- The nodding part of a robot wrist. Datum: wrist centre; the bend axis runs sideways through it.
- Near side: turns on a bearing of 78 mm outside diameter, 61 to 71 mm out, with a 75 × 7 mm seal inboard of it.
- Far side: a plate driven by the bend reducer meets it 111 mm out, ahead of a reducer of 80 mm radius.
- Front: twist reducer seat 124 mm forward, pilot 90 mm, 12 M6 on 125 mm.
- Inside the near side: three spur gears, 48 mm across, at 0, 44 and 88 mm forward. A shaft at 88 mm runs in two 47 × 12 mm bearings, 36 to 60 mm out, and drives a mitre pair; the driven mitre has a 47 × 9 mm bearing. A cover closes the gears in, 94 mm out, and carries the middle one: six M4, two 4 mm dowels.
- Bends 125° each way. The wrist inside it is 48 mm in radius, and 80 mm from 30 mm out on the far side; its neck runs back, 40 mm in radius, widening to 50 mm at 166 mm.
- Load: 490 N, 175 mm forward; 675 N m at peak about the bend axis.
- Greased inside, paint mist outside. 800 a year.

A closed fork could not be slid over both the near trunnion and the far reducer. So the casting has one cheek only, and a separate plate closes the far side after it is in place.

A356 in sand keeps the weight at the arm's tip low. It is cast without a core, and the rooms for the mitre gears are bored from the cheek side and the front. The cheek is 42 mm thick and holds a gear room 56 mm wide, which leaves 4 mm round the gears. Bearing, seal and shaft seats are bored from that same side, so they stay in line. The 78 mm seat has 0.02 mm of play, because the far reducer locates the axis.

On the far side an arm ends in a pad at 111 mm, with three M10 and two 8 mm dowels 115 mm forward. Peak torque, as a force at the load's place, is 675 / 0.175 = 3.86 kN. The near bearing, 66 mm out, takes part of that force but none of the torque, so the pad is left with 3.86 × 66 / 177 = 1.44 kN and a couple of 675 - 1.44 × 115 = 509 N m. The dowels stand only 26 mm apart, so on their own each would see 509 / 0.026 = 19.6 kN, 390 MPa; a mild steel pin shears at about 300 MPa. The outer two M10, 52 mm apart and tightened to about 27 kN, hold 27 × 0.15 × 52 = 211 N m by their grip, which leaves 298 / 0.026 = 11.5 kN on each dowel, 228 MPa. So mild steel dowels last only while the screws are tight, and hardened ones of the same size must be fitted, which stand the 390 MPa alone. The front is a 150 mm barrel, domed at the back to clear the wrist as it bends.

The model, in FreeCAD:

```python
"""Tilt body. The origin is the wrist centre; forward is -x, the near side -y and the far side +y."""

import math
import FreeCAD as App
import Part
from FreeCAD import Vector

PITCH = {3: 0.5, 4: 0.7, 5: 0.8, 6: 1, 8: 1.25, 10: 1.5, 12: 1.75, 16: 2, 20: 2.5, 24: 3}  # ISO 261
DRAFT = 1.5
LEAD_IN = 0.5
PRESS = 0.01
TIGHT = 2 * PRESS  # bearing housings are M7 to N7, and H7 where the ring floats
WAYS = {"+X": (1, 0, 0), "-X": (-1, 0, 0), "+Y": (0, 1, 0), "-Y": (0, -1, 0), "+Z": (0, 0, 1), "-Z": (0, 0, -1)}


class Seat:
    """A round face or bore that looks along up: its floor lies at level and its mouth rise above that."""
    def __init__(self, name, up, level, d, rise, at=(0, 0), fit=False):
        self.name, self.up, self.level = name, up, level
        self.d, self.rise, self.at, self.fit = d, rise, at, fit


class Flat:
    """A milled face, pocket or keyway between the limits u and v, with corners of radius r."""
    def __init__(self, name, up, level, u, v, rise, r):
        self.name, self.up, self.level = name, up, level
        self.u, self.v, self.rise, self.r = u, v, rise, r


class Holes:
    """Holes from level inward: "tap", "drill" or "ream". run_out is how far the drill goes past the reamer."""
    def __init__(self, name, up, level, at, kind, size, depth, run_out=1):
        self.name, self.up, self.level, self.at = name, up, level, at
        self.kind, self.size, self.depth, self.run_out = kind, size, depth, run_out


class Groove:
    """An undercut in a bore, from level to rise above it."""
    def __init__(self, name, up, level, d, rise, at=(0, 0)):
        self.name, self.up, self.level = name, up, level
        self.d, self.rise, self.at = d, rise, at


class Reducer:
    """A reducer unit; heights run from the seat of its flange toward the output."""
    def __init__(self, name, pilot, below, out_z, bolts):
        self.name, self.pilot, self.below = name, pilot, below
        self.out_z, self.bolts = out_z, bolts


def ring(pcd, count):
    """Evenly spaced points on a bolt circle, half a step off the first axis."""
    return [polar(pcd / 2, 180 / count + 360 * k / count) for k in range(count)]


def polar(radius, angle):
    return (radius * math.cos(math.radians(angle)), radius * math.sin(math.radians(angle)))


def grid(us, vs):
    return [(u, v) for u in us for v in vs]


def gauge_hole(up, level, at, depth=7):
    """One on each side of every joint. With the axis at zero the two lie in one plane with it, and take the pins of the homing gauge"""
    return Holes("gauge hole", up, level, [at], "ream", 6, depth, run_out=0.2)


J5_GEAR = Reducer("strain wave reducer, unit 40, 80 to 1, 268 N m, with crossed roller bearing", pilot=110, below=4, out_z=62, bolts=(144, 8, 8))
J6_GEAR = Reducer("strain wave reducer, short unit 32, 80 to 1, 153 N m, with crossed roller bearing", pilot=90, below=3, out_z=39, bolts=(125, 12, 6))
TRAIN_MODULE, TRAIN_TEETH = 2, 22
TRAIN_CENTRES = TRAIN_MODULE * TRAIN_TEETH
J5_SEAT = 52
TRUNNION_BEARING = -61
TRUNNION_SEAL = -53.5
GEAR_FLOOR = -70
LAY_AT, IDLER_AT = (-2 * TRAIN_CENTRES, 0), (-TRAIN_CENTRES, 0)
J6_SEAT = -124
BARREL_R = 75
TILT_CHEEK = (-52, -94)
TILT_CHEEK_R = 50
YOKE_SEAT = J5_SEAT + J5_GEAR.out_z - 3
TILT_OUTLINE = [(J6_SEAT, -44, 14), (TILT_CHEEK_R, -TILT_CHEEK_R - 2, TILT_CHEEK_R - 1), (TILT_CHEEK_R, TILT_CHEEK_R + 2, TILT_CHEEK_R - 1), (J6_SEAT, 44, 14)]
YOKE_BOLTS, YOKE_DOWELS = [(-103, -26), (-103, 0), (-103, 26)], [(-115, -13), (-115, 13)]
CHEEK_BOLTS, CHEEK_DOWELS = [polar(45, 40), polar(45, -40), *grid((-36,), (-40, 40)), *grid((-110,), (-35, 35))], grid((-74,), (-38, 38))
TILT_PLUGS = [Holes("cheek grease inlet", "-Z", -TILT_CHEEK_R, [(0, -82)], "tap", 10, 15), Holes("cheek grease outlet", "+Z", 46, [(-92, -82)], "tap", 10, 23),
              Holes("twist grease inlet", "-Z", -46, [(-103, 0)], "tap", 10, 28)]
TILT_JIG_HOLES = [Holes("way to the twist grease inlet", "-Z", -BARREL_R, TILT_PLUGS[2].at, "drill", 12, BARREL_R + TILT_PLUGS[2].level), *TILT_PLUGS, gauge_hole("+Z", BARREL_R, (J6_SEAT + 6, 0))]
TILT_CUTS = [
    Flat("front face", "-X", J6_SEAT, (-115, 135), (-95, 95), 6, 32), Seat("reducer pilot", "-X", J6_SEAT + J6_GEAR.below, J6_GEAR.pilot, J6_GEAR.below, fit=True),
    Seat("output mitre bearing", "-X", -112, 47 - TIGHT, 9, fit=True), Seat("mitre room", "-X", -92, 44.5, 20),
    Holes("reducer screws", "-X", J6_SEAT, ring(*J6_GEAR.bolts[:2]), "tap", 6, 12),
    Flat("cover face", "-Y", TILT_CHEEK[1], (-145, 70), (-70, 70), 5, 32),
    Flat("gear room", "-Y", GEAR_FLOOR, (LAY_AT[0] - 28, 28), (-28, 28), GEAR_FLOOR - TILT_CHEEK[1], 28), Seat("bearing entry", "-Y", GEAR_FLOOR, 80, GEAR_FLOOR - TILT_CHEEK[1]),
    Seat("trunnion bearing", "-Y", TRUNNION_BEARING + 0.5, 78 + TIGHT, TRUNNION_BEARING + 0.5 - GEAR_FLOOR, fit=True),  # this bearing floats: the J5 reducer locates the axis
    Seat("trunnion seal", "-Y", TRUNNION_SEAL, 75, 7, fit=True), Seat("trunnion passage", "-Y", -48, 69, -48 - TRUNNION_SEAL), Seat("idler screw room", "-Y", GEAR_FLOOR + 4, 13, 4, IDLER_AT),
    Seat("lay shaft bearings", "-Y", -36, 47 - TIGHT, -36 - GEAR_FLOOR, LAY_AT, fit=True), Seat("mitre room", "-Y", -4, 44.5, 32, LAY_AT), Groove("circlip groove", "-Y", -60, 49.5, 1.85, LAY_AT),
    Holes("cover screws", "-Y", TILT_CHEEK[1], CHEEK_BOLTS, "tap", 4, 10), Holes("cover dowels", "-Y", TILT_CHEEK[1], CHEEK_DOWELS, "ream", 4, 7),
    Flat("yoke pad", "+Y", YOKE_SEAT, (-140, -70), (-60, 60), 5, 32),
    Holes("yoke screws", "+Y", YOKE_SEAT, YOKE_BOLTS, "tap", 10, 22), Holes("yoke dowels", "+Y", YOKE_SEAT, YOKE_DOWELS, "ream", 8, 17), *TILT_JIG_HOLES]


def point(up, level, at=(0, 0)):
    """The point at level on the axis of up, with at on the two other axes."""
    k = "XYZ".index(up[1])
    return Vector(*at[:k], level, *at[k:])


def spot(up, level, at=(0, 0)):
    """A place at that point, with its z along up."""
    x, z = point(up, 0, (1, 0)), Vector(*WAYS[up])
    return App.Placement(point(up, level, at), App.Rotation(x, z.cross(x), z, "ZXY")).toMatrix()


def outline(corners, z=0, inset=0):
    """A wire at height z through corners (u, v) or (u, v, radius). inset moves the sides of a convex outline inward."""
    bends = []
    for a, b, c in zip(corners[-1:] + corners, corners, corners[1:] + corners[:1]):
        here, r = Vector(b[0], b[1], z), b[2] if len(b) > 2 else 0
        p, q = (Vector(a[0], a[1], z) - here).normalize(), (Vector(c[0], c[1], z) - here).normalize()
        half = p.getAngle(q) / 2
        middle = (p + q).normalize()
        if inset:
            here = here + middle * (inset / math.sin(half))
            r = max(r - inset, 0)
        bends.append([here + p * (r / math.tan(half)), here + middle * (r / math.sin(half) - r), here + q * (r / math.tan(half))] if r else [here])
    edges = []
    for bend, following in zip(bends, bends[1:] + bends[:1]):
        if len(bend) > 1:
            edges.append(Part.Arc(*bend).toShape())
        if (following[0] - bend[-1]).Length > 1e-6:
            edges.append(Part.LineSegment(bend[-1], following[0]).toShape())
    return Part.Wire(edges)


def oblong(u, v, r=0):
    return [(u[0], v[0], r), (u[1], v[0], r), (u[1], v[1], r), (u[0], v[1], r)]


def seen_from(up, corners):
    """Corners on the two other axes, as they lie in spot(up, ...)."""
    return [(c[0], c[1] if up in ("+X", "-Y", "+Z") else -c[1], *c[2:]) for c in corners]


def slab(up, level, corners, height, draft=DRAFT):
    """An outline drawn from level along up, with draft."""
    corners = seen_from(up, corners)
    if draft:
        far = outline(corners, height, height * math.tan(math.radians(draft)))
        solid = Part.makeLoft([outline(corners), far], True, True)
    else:
        solid = Part.Face(outline(corners)).extrude(Vector(0, 0, height))
    return solid.transformed(spot(up, level))


def turned(profile, up="+Z", at=(0, 0)):
    """A profile (r, z) revolved about the axis up through at."""
    solid = Part.Face(outline(profile)).revolve(Vector(0, 0, 0), Vector(0, 1, 0), 360)
    return solid.rotated(Vector(0, 0, 0), Vector(1, 0, 0), 90).transformed(spot(up, 0, at))


def drilled(holes):
    """Diameter and depth of the drill that makes or opens these holes."""
    if holes.kind == "tap":
        return round(holes.size - PITCH[holes.size] + 0.01, 1), holes.depth + 2 * PITCH[holes.size]
    if holes.kind == "ream":
        return round(holes.size - 0.2, 1), holes.depth + holes.run_out
    return holes.size, holes.depth


def machine(part, features):
    """Cuts faces, bores, grooves and holes from the part."""
    cutters = []
    for f in features:
        if isinstance(f, Flat):
            cutters.append(slab(f.up, f.level, oblong(f.u, f.v, f.r), f.rise, 0))
            continue
        if isinstance(f, Holes):
            d, deep = drilled(f)
            profile = [(0, -deep - d / 2 / math.tan(math.radians(70))), (d / 2, -deep)]
            profile += [(d / 2, -f.depth), (f.size / 2, -f.depth), (f.size / 2, 0)] if f.kind in ("tap", "ream") else [(d / 2, 0)]
            cutter = turned(profile + [(0, 0)])
        elif isinstance(f, Seat) and f.fit:
            cutter = turned([(0, 0), (f.d / 2, 0), (f.d / 2, f.rise - LEAD_IN), (f.d / 2 + LEAD_IN, f.rise), (0, f.rise)])
        else:
            cutter = Part.makeCylinder(f.d / 2, f.rise)
        cutters += [cutter.transformed(spot(f.up, f.level, at)) for at in (f.at if isinstance(f, Holes) else [f.at])]
    return part.cut(cutters).removeSplitter()


def tilt_casting():
    barrel = turned([(0, 82), (28, 84, 10), (52, 95, 20), (BARREL_R, 112, 6), (BARREL_R, 2 - J6_SEAT), (0, 4 - J6_SEAT)], "-X")
    mitre_box = turned([(0, -60), (30, -60), (30, 10, 10), (0, 11)], "+Y", LAY_AT)
    # cheek, drafted from the parting at z = 0
    cheek = slab("-Y", TILT_CHEEK[0] + 2, [(x - 3 * (x < 0), z, r) for x, z, r in TILT_OUTLINE], 50, 0)
    cheek = cheek.common(slab("+X", -130, [(TILT_CHEEK[0] + 1, 0), (TILT_CHEEK[0] - 0.5, 60), (TILT_CHEEK[1] - 2, 60), (TILT_CHEEK[1] - 3.5, 0), (TILT_CHEEK[1] - 2, -60), (TILT_CHEEK[0] - 0.5, -60)], 190, 0))
    pad = [(J6_SEAT - 3, 30, 0), (-100, 30, 0), (-85, 56, 10), (-85, YOKE_SEAT + 4, 0), (J6_SEAT - 3, YOKE_SEAT + 4, 0)]
    pads = [slab(up, 0, pad, 39) for up in ("+Z", "-Z")]
    return barrel.fuse([mitre_box, cheek, *pads]).removeSplitter()


result = machine(tilt_casting(), TILT_CUTS)
Part.show(result)
```
